The robot's column needs its front cover, the face that guests see. Heights are from the floor; y is measured forward from the robot's turning axis.

It meets a rear shell at y 186. That shell is 242 mm wide, with a half-round top centred at 832. Six 3.5 mm thread-forming screws come from behind at x ±86, heights 385, 625 and 850; their seats end at y 196. Below, the cover fits over the front of a round deck, 453 mm across and 302 high, down to 238; the deck has 1.5 degrees of draft and an 18 mm round on its top edge. A neck 114 mm wide rises through the top from 864, with 7 mm corners and 0.6 degrees of draft toward the front. Light strips inside need a translucent window along each edge, 400 mm long. Cables on the frame reach to y 211. Stay behind y 245.

Expect knocks from knees and trolleys, and daily wet wiping. 1,000 a year.

A curved, white, visible shell at 1,000 a year justifies a mould, and ABS takes knocks and wet cloths. All openings face forward or run out to the rim, so the tool opens in one direction without slides. The sides have 1.5 degrees of draft.

The wall is 3 mm. The face bulges forward to y 237 on a 260 mm radius, which stiffens it. Five cross ribs, 1.7 mm at the root, help against knees; that is little over half the wall, so sink marks stay faint. They end at y 215, 4 mm clear of the cables.

Six bosses with 2.7 mm pilots end at y 196 against the rear shell's seats, so no screw shows in front.

The light windows are notches open to the side, 402 mm long with 26 mm corners. A separate polycarbonate diffuser, bonded behind the face, fills each. The neck's notch is open at the top. The gap to the deck is 0.4 mm. The gap to the neck is 0.4 mm at the seam, and the draft on both parts opens it to about 1.4 mm at the face. The chin below is rounded at 94 mm.

The model, in build123d:

```python
"""Column front. The robot faces -y here, so the brief's y 186 is -186; x points to the robot's own left, and z = 0 is the floor."""

from functools import cache
from math import radians, tan
from build123d import *

SIDES = (1, -1)  # left, right
WALL = 3
DRAFT = 1.5
SEAM = 0.4
RIB = 1.7
BOSS_D, BOSS_PILOT = 7, 2.7  # for 3.5 thread-forming screws
DECK_LOW, DECK_TOP, DECK_D, DECK_EDGE = 238, 302, 453, 18
COLUMN_W, COLUMN_LOW, COLUMN_ARCH_Z = 242, 238, 832
COLUMN_FRONT, COLUMN_CROWN, COLUMN_EDGE = -237, 260, 26
COLUMN_SEAM, COLUMN_BACK, COLUMN_BACK_EDGE = -186, -164, 10
CHIN_R, CHIN_EDGE = 94, 4
COLUMN_SCREWS = [(s * 86, z) for s in SIDES for z in (385, 625, 850)]
COLUMN_JOIN = -196  # where the wells of a rear shell meet the bosses of a front shell
COLUMN_RIBS = (340, 470, 550, 700, 780)
LIGHT_X, LIGHT_LOW, LIGHT_TOP, LIGHT_R = 98, 400, 802, 26
NECK_W = 114
NECK_LOW = 864
NECK_EDGE = 7
UP = (Align.CENTER, Align.CENTER, Align.MIN)
TO_FRONT = (90, 0, 0)
FAR = 600  # reach of a cut that goes right through


def slope(angle):
    return tan(radians(angle))


def across(y):
    """The upright plane at y, seen from the front: x to the right, z up, its normal forward."""
    return Plane.XZ.offset(-y)


def tapered(d, length, draft=DRAFT):
    """A pin along z that widens from d by its draft."""
    with BuildPart() as pin:
        Cone(d / 2, d / 2 + length * slope(draft), length, align=UP)
    return pin.part


def boss(length, d=BOSS_D, pilot=BOSS_PILOT, cored=None):
    """A screw boss from its free end at z = 0 to its root."""
    with BuildPart() as pillar:
        add(tapered(d, length, 0.6))
        Cone(pilot / 2 + 0.05, pilot / 2 - 0.1, cored or length, align=UP, mode=Mode.SUBTRACT)
    return pillar.part


@cache
def deck_body(inset=0, low=DECK_LOW):
    with BuildPart() as body:
        with BuildSketch(Plane.XZ) as half:
            Polygon((0, low), (DECK_D / 2 - inset + (DECK_LOW - low) * slope(DRAFT), low), (DECK_D / 2 - inset - (DECK_TOP - DECK_LOW) * slope(DRAFT), DECK_TOP - inset), (0, DECK_TOP - inset), align=None)
            fillet(half.vertices().group_by(Axis.Y)[-1].sort_by(Axis.X)[-1], DECK_EDGE - inset)
        revolve(axis=Axis.Z)
    return body.part


def column_bar(inset, low, front):
    """The front or the rear half of the column from low up: one section, run straight and then round the arch. An inset one reaches past the seam."""
    rim = COLUMN_SEAM + (1 if front else -1) * bool(inset)
    face = COLUMN_FRONT + inset if front else COLUMN_BACK - inset
    side, lean = COLUMN_W / 2 - inset, 80 * slope(DRAFT)
    with BuildSketch() as section:
        end = COLUMN_SEAM + (-80 if front else 80)
        past = slope(DRAFT) * bool(inset)
        Polygon(*[(-side - past, rim), (-side + lean, end), (side - lean, end), (side + past, rim)][:: 1 if front else -1], align=None)
        if front:
            with Locations((0, COLUMN_FRONT + COLUMN_CROWN)):
                Circle(COLUMN_CROWN - inset, mode=Mode.INTERSECT)
        else:
            with Locations((0, face)):
                Rectangle(FAR, FAR, align=(Align.CENTER, Align.MAX), mode=Mode.INTERSECT)
        fillet(section.vertices().filter_by(lambda v: abs(v.Y - rim) > 1 and abs(v.X) > 1), (COLUMN_EDGE if front else COLUMN_BACK_EDGE) - inset)
    with BuildPart() as bar:
        with BuildSketch(Plane.XY.offset(COLUMN_ARCH_Z)):
            add(section.sketch)
            split(bisect_by=Plane.YZ)
        revolve(axis=Axis((0, 0, COLUMN_ARCH_Z), (0, -1, 0)), revolution_arc=180)
        with BuildSketch(Plane.XY.offset(low)):
            add(section.sketch)
        extrude(amount=COLUMN_ARCH_Z - low)
    return bar.part


@cache
def column_front_body(inset=0):
    with BuildPart() as chin:
        with BuildSketch(across(COLUMN_SEAM + 2)):
            with Locations((0, COLUMN_LOW - 1 + inset)):
                RectangleRounded(COLUMN_W + 14 - 2 * inset, 2 * FAR, CHIN_R - inset, align=(Align.CENTER, Align.MIN))
        extrude(amount=60, taper=DRAFT)
    with BuildPart() as body:
        add(column_bar(inset, COLUMN_LOW - 10, True))
        add(chin.part, mode=Mode.INTERSECT)
        if not inset:
            under = body.edges().filter_by(lambda e: e.bounding_box().max.Z < COLUMN_LOW + CHIN_R and e.bounding_box().size.X > 0.1)
            fillet(under.filter_by(lambda e: e.center().Y < COLUMN_SEAM - 1 and e.geom_type != GeomType.BEZIER), CHIN_EDGE)
    return body.part


def light_window(grow=0, draft=0.55):
    """The outline of the left light strip, as a prism through the column's front."""
    with BuildPart() as prism:
        with BuildSketch(across(COLUMN_SEAM + 2)):
            with Locations((LIGHT_X - grow, (LIGHT_LOW + LIGHT_TOP) / 2)):
                RectangleRounded(80, LIGHT_TOP - LIGHT_LOW + 2 * grow, LIGHT_R + grow, align=(Align.MIN, Align.CENTER))
        extrude(amount=50, taper=-draft)
    return prism.part


def column_front_notches():
    return [light_window(), Rot(0, 180, 0) * Pos(0, 0, -LIGHT_LOW - LIGHT_TOP) * light_window(), neck_notch(NECK_LOW, True)]


def neck_notch(low, front):
    """Where the neck passes through a column shell."""
    with BuildPart() as prism:
        with BuildSketch(across(COLUMN_SEAM + (2 if front else -2))):
            with Locations((0, low - SEAM)):
                RectangleRounded(NECK_W + 2 * SEAM - 0.1, 150, NECK_EDGE + SEAM, align=(Align.CENTER, Align.MIN))
        extrude(amount=60 if front else -30, taper=-0.6)
    return prism.part


with BuildPart() as inside:
    with Locations(*[Location((x, COLUMN_JOIN, z), TO_FRONT) for x, z in COLUMN_SCREWS]):
        add(boss(40, cored=22.5))
    for z in COLUMN_RIBS:
        with BuildSketch(across(COLUMN_FRONT + 22)):
            with Locations((0, z)):
                Rectangle(2 * (LIGHT_X - 14), RIB - 0.4)
        extrude(amount=25, taper=-0.6)
    add(column_front_body(WALL / 2), mode=Mode.INTERSECT)
with BuildPart() as shell:
    add(column_front_body())
    add(column_front_body(WALL), mode=Mode.SUBTRACT)
    add(deck_body(-SEAM, DECK_LOW - 20), mode=Mode.SUBTRACT)
    add(inside.part)
    add(column_front_notches(), mode=Mode.SUBTRACT)

result = shell.part
```
